- Closes the underside of a drone's hollow arm, over three motor leads and an antenna lead. 60,000 a year.
- Datum: middle of the arm abreast of its hinge; the arm's underside is height 0.
- The channel is 6.9 mm wide and starts 12.6 mm out. From 67.8 mm out its inner wall slants toward the outer side, by 2.4 mm over the next 10 mm. It ends at a round motor pod with a 16.8 mm recess, centred 81.8 mm out and 5.45 mm to the outer side.
- Two bosses on the middle line, 23 and 59.8 mm out, end at height 2.2 mm and take 1.4 mm screws with heads 1.15 mm high.
- A rubber grommet, 8.4 to 10.8 mm out, sits in a 2.8 mm wide throat with its foot at 2.2 mm; it must not drop out.
- Out to 12 mm, the body's floor passes at height 0.8 mm.
- Nothing may stand below the arm. Dry outdoor use.

This cover carries no flight load; it only keeps leads and grommet in. A flat 1.0 mm strip of PC-ABS is enough, moulded because its outline is irregular and the volume is high.

The strip lies between heights 1.2 and 2.2 mm. Its upper face rests on the bosses, and the 1.15 mm screw heads stay just inside the arm's underside. It is 6.66 mm wide, about 0.1 mm clear of each wall. Near the pod its inner edge slants with the channel's wall, about 0.15 mm clear. The far end is cut to a radius of 8.7 mm about the motor, 0.3 mm outside the pod's recess.

At the hinge end a tongue 2.6 mm wide runs on into the throat under the grommet and holds it up. At height 1.2 mm it passes 0.4 mm over the body's floor as the arm swings. Two plain 1.6 mm holes pass the screws.

The model, in build123d:

```python
"""Front right wire cover."""

import math
from build123d import *

PLAY = 0.1  # a side, between mouldings
SMALL_SCREW = 1.4
FRONT_POD = (5.45, 81.8)
ARM_HALF, ARM_HEIGHT, ARM_WALL = 4.55, 9.5, 1.1
FRONT_BACK = [(0, 13.1), (20, 13.1), (38, 11.6)]  # y, height of the arm's back
POD_HEIGHT = 8.9
POD_ROOM = 16.8
WIRE_COVER = (1.2, 2.2)
THROAT = 2.8
THROAT_END = 12.6
GROMMET = (1.9, 8.4, 10.8)  # its pocket in the throat: half width, from y, to y


def oblong(x0, x1, y0, y1, radius=0):
    (x0, x1), (y0, y1) = sorted((x0, x1)), sorted((y0, y1))
    return [(x0, y0, radius), (x1, y0, radius), (x1, y1, radius), (x0, y1, radius)]


def outline(corners, z=0, inset=0, lean=0):
    """A wire through corners (x, y, radius), anticlockwise, set in by inset, at height z + lean y."""
    points = [Vector(x, y) for x, y, _ in corners]
    ways = [(b - a).normalized() for a, b in zip(points, points[1:] + points[:1])]
    bends = []
    for k, (_, _, radius) in enumerate(corners):
        a, b = ways[k - 1], ways[k]
        turn = math.atan2(a.cross(b).Z, a.dot(b))
        inward = Vector(-a.Y - b.Y, a.X + b.X).normalized()
        tip = points[k] + inward * inset / math.cos(turn / 2)
        r = radius and max(radius - inset * math.copysign(1, turn), 0.2)
        reach, rise = r * abs(math.tan(turn / 2)), math.copysign(r / math.cos(turn / 2) - r, turn)
        bends.append([Vector(p.X, p.Y, z + lean * p.Y) for p in (tip - a * reach, tip + inward * rise, tip + b * reach)])
    edges = []
    for corner, bend, following in zip(corners, bends, bends[1:] + bends[:1]):
        if corner[2]:
            edges.append(Edge.make_three_point_arc(*bend))
        edges.append(Edge.make_line(bend[2], following[0]))
    return Wire(edges)


def prism(corners, z0, z1, inset=0, plane=Plane.XY):
    return Solid.extrude(Face(plane * outline(corners, z0, inset)), plane.z_dir * (z1 - z0))


def beam_rows(pod):
    """Along the arm: y, inner face, height. It dips and narrows where it runs into the pod."""
    out, length = pod
    back = FRONT_BACK if pod == FRONT_POD else [(0, ARM_HEIGHT - 0.1)]
    return [*[(y, -ARM_HALF, top) for y, top in back], (length - 19, -ARM_HALF, ARM_HEIGHT - 0.1), (length - 14, -ARM_HALF, POD_HEIGHT - 0.7), (length - 4, out - 7.6, POD_HEIGHT - 0.7)]


def cover_screws(pod):
    return [(0, 23.0), (0, pod[1] - 22)]


def wire_cover(pod):  # the strip that closes the arm's channel
    (neck, _, _), (end, inner, _) = beam_rows(pod)[-2:]
    half = ARM_HALF - ARM_WALL - 0.12
    with BuildPart() as cover:
        add(prism([(-half, THROAT_END + 0.25, 0.5), (half, THROAT_END + 0.25, 0.5), (half, end, 0), (inner + ARM_HALF - half + 0.08, end, 0), (-half, neck - 0.3, 0)], *WIRE_COVER))
        add(prism(oblong(-THROAT / 2 + PLAY, THROAT / 2 - PLAY, GROMMET[1], THROAT_END + 2, 0.4), *WIRE_COVER))  # keeps the grommet in
        with Locations(pod):
            Cylinder(POD_ROOM / 2 + 0.3, 10, mode=Mode.SUBTRACT)
        with Locations(*cover_screws(pod)):
            Hole((SMALL_SCREW + 0.2) / 2, 10)
    return cover.part


part = wire_cover(FRONT_POD)
plane = Plane.YZ

with BuildPart() as piece:
    add(part)
    mirror(about=plane, mode=Mode.REPLACE)

result = piece.part
```
